This is the floor of a camera drone's body. It ties four arms together and carries the electronics. 60 a year, dry use.

Positions are in mm from the aircraft's middle, x to the nose, y to the left:
- Arms at 51.5° either side of the nose and tail: M4 screws at 58 and 78 out, and a tab 6 × 8, 3.8 deep, at 68 to set each arm in line
- M3 posts: (88, ±25), (123, ±22)
- M3 board stacks, 30.5 square, at x 0 and 54
- Power board, M3: (−60, ±31), (−8, ±42). It lies 2.4 above the floor and has live pins underneath
- Video transmitter: M2, 25.5 square, at x 96
- Pilot camera holder, M3 from below: (120.5, ±14.5)
- Tail beams underneath, M3 from above: (28, ±24), (−46, ±24)

Each arm pulls outward with up to 290 N. Stay 120 clear of the motor axes, 232 out.

The plate has to take a pull along each arm and lie safely under live pins. I choose phenolic laminate, which insulates, and rout it from flat sheet.

If the clamped joint slips, the tab takes the pull first: it has 0.05 mm a side in its slot, and the screws have 0.25 mm in their 4.5 mm holes. The slot's corner holes and the tab's own root reliefs and lead-in leave a face of about 5.8 × 1.6 mm, which bears at 290 / (5.8 × 1.6) = 31 MPa. That is about a fifth of the 150 MPa or so that this laminate takes edgewise. Should the tab's seat give, the two M4 screws bear on the 4 mm plate at 290 / (2 × 4 × 4) = 9 MPa. The thickness also takes the whole 3.8 mm tab. The outline follows the load: a 32 mm wide lobe runs out under each arm to 85.5 mm, with a waist between the lobes and a 66 mm wide nose for the posts and pilot camera.

Each tab slot has 0.1 mm of play. A round cutter leaves round corners, so 1.6 mm holes at the slot's corners let the square tab in.

The tail beams' screws are countersunk from above, because the power board leaves only 2.4 mm over the rear pair. All other holes are plain clearance holes, so every countersink is on one face. Of the three windows along the middle, two let air in under the boards. The video transmitter lies flat over the third, which bares its underside to the air.

The model, in build123d:

```python
"""Bottom plate."""

from math import cos, radians, sin
from build123d import *

CLEAR = {2: 2.4, 3: 3.4, 4: 4.5}
SINK = {3: 6.72, 4: 8.96}  # ISO 10642 heads
PLATE_T = 4
NOSE_X, NOSE_Y, NECK_X, REAR_X, REAR_Y, WAIST = 134, 33, 96, -66, 40, (18, 67)
SHOULDER = (72, 48)  # where the neck widens toward the front arms
NOTCH_X, NOTCH_Y = 122, 11.5
LOBE = (85.5, 16)  # reach along the arm and half width
CORNER_R = 4
NOSE_POST, NECK_POST = (123, 22), (88, 25)
BOTTOM_VENTS = [(0, 0, 18, 22), (54, 0, 18, 22), (96, 0, 14, 14)]
ARM_ANGLE = 51.5
ARM_T = 8
ROOT_MID = 68
ROOT_SCREWS = (58, 78)
TAB_L = 6
TAB_PLAY = 0.1
SLOT_RELIEF = 1.6
SPAR_Y = 24
SPAR_ROOT_SCREWS = (28, -46)
STACK = 30.5
POWER_SCREWS = [(-60, 31), (-8, 42)]
CONTROL_X = 54
VIDEO_X = 96
VIDEO_HOLES = 25.5
HOLDER_SCREW = (120.5, 14.5)
ARM_ANGLES = [ARM_ANGLE, -ARM_ANGLE, 180 + ARM_ANGLE, 180 - ARM_ANGLE]


def polar(r, angle, across=0):
    a = radians(angle)
    return (r * cos(a) - across * sin(a), r * sin(a) + across * cos(a))


def both(*points):
    return [(x, side * y) for x, y in points for side in (1, -1)]


def grid(x, length, width):
    return both((x + length / 2, width / 2), (x - length / 2, width / 2))


ROOT_HOLES = [polar(r, a) for a in ARM_ANGLES for r in ROOT_SCREWS]
POSTS = both(NECK_POST, NOSE_POST)
SPAR_HOLES = both(*[(x, SPAR_Y) for x in SPAR_ROOT_SCREWS])
HOLDER_HOLES = both(HOLDER_SCREW)
POWER_POSTS, ESC_POSTS, CONTROL_POSTS = both(*POWER_SCREWS), grid(0, STACK, STACK), grid(CONTROL_X, STACK, STACK)
VIDEO_POSTS = grid(VIDEO_X, VIDEO_HOLES, VIDEO_HOLES)


def rounded(corners, radius):
    with BuildSketch() as shape:
        Polygon(*corners, align=None)
        fillet(shape.vertices(), radius)
    return shape.sketch


def mirrored(half):
    return half + [(x, -y) for x, y in reversed(half)]


def windows(rows, radius=3):
    with BuildSketch() as shape:
        for x, y, length, width in rows:
            with Locations((x, y)):
                RectangleRounded(length, width, radius)
    return shape.sketch


def body_outline(notch):
    reach, half = LOBE
    front = [polar(reach, ARM_ANGLE, -half), polar(reach, ARM_ANGLE, half), WAIST]
    nose = [(NOTCH_X, NOTCH_Y), (NOSE_X, NOTCH_Y)] if notch else []
    rear = [(-x, y) for x, y in reversed(front)]
    return rounded(mirrored(nose + [(NOSE_X, NOSE_Y), (NECK_X, NOSE_Y), SHOULDER] + front + rear + [(REAR_X, REAR_Y)]), CORNER_R)


def tab_slots():
    with BuildSketch() as slots:
        with Locations(*[Rot(0, 0, a) * Pos(ROOT_MID, 0) for a in ARM_ANGLES]):
            Rectangle(TAB_L + TAB_PLAY, ARM_T + TAB_PLAY)
    return slots.sketch


def slot_reliefs():
    """Drilled corners let a square tab into a routed slot."""
    dx, dy = (TAB_L + TAB_PLAY) / 2 - 0.5, (ARM_T + TAB_PLAY) / 2 - 0.5
    return [polar(ROOT_MID + i * dx, a, j * dy) for a in ARM_ANGLES for i in (1, -1) for j in (1, -1)]


def at_height(points, z):
    return [(x, y, z) for x, y in points]


with BuildPart() as plate:
    extrude(body_outline(notch=False), PLATE_T)
    extrude(tab_slots(), PLATE_T, mode=Mode.SUBTRACT)
    extrude(windows(BOTTOM_VENTS), PLATE_T, mode=Mode.SUBTRACT)
    with Locations(*slot_reliefs()):
        Hole(SLOT_RELIEF / 2)
    with Locations(*ROOT_HOLES):
        Hole(CLEAR[4] / 2)
    with Locations(*POSTS, *POWER_POSTS, *ESC_POSTS, *CONTROL_POSTS, *HOLDER_HOLES):
        Hole(CLEAR[3] / 2)
    with Locations(*VIDEO_POSTS):
        Hole(CLEAR[2] / 2)
    with Locations(*at_height(SPAR_HOLES, PLATE_T)):
        CounterSinkHole(CLEAR[3] / 2, SINK[3] / 2, counter_sink_angle=90)

result = plate.part
```
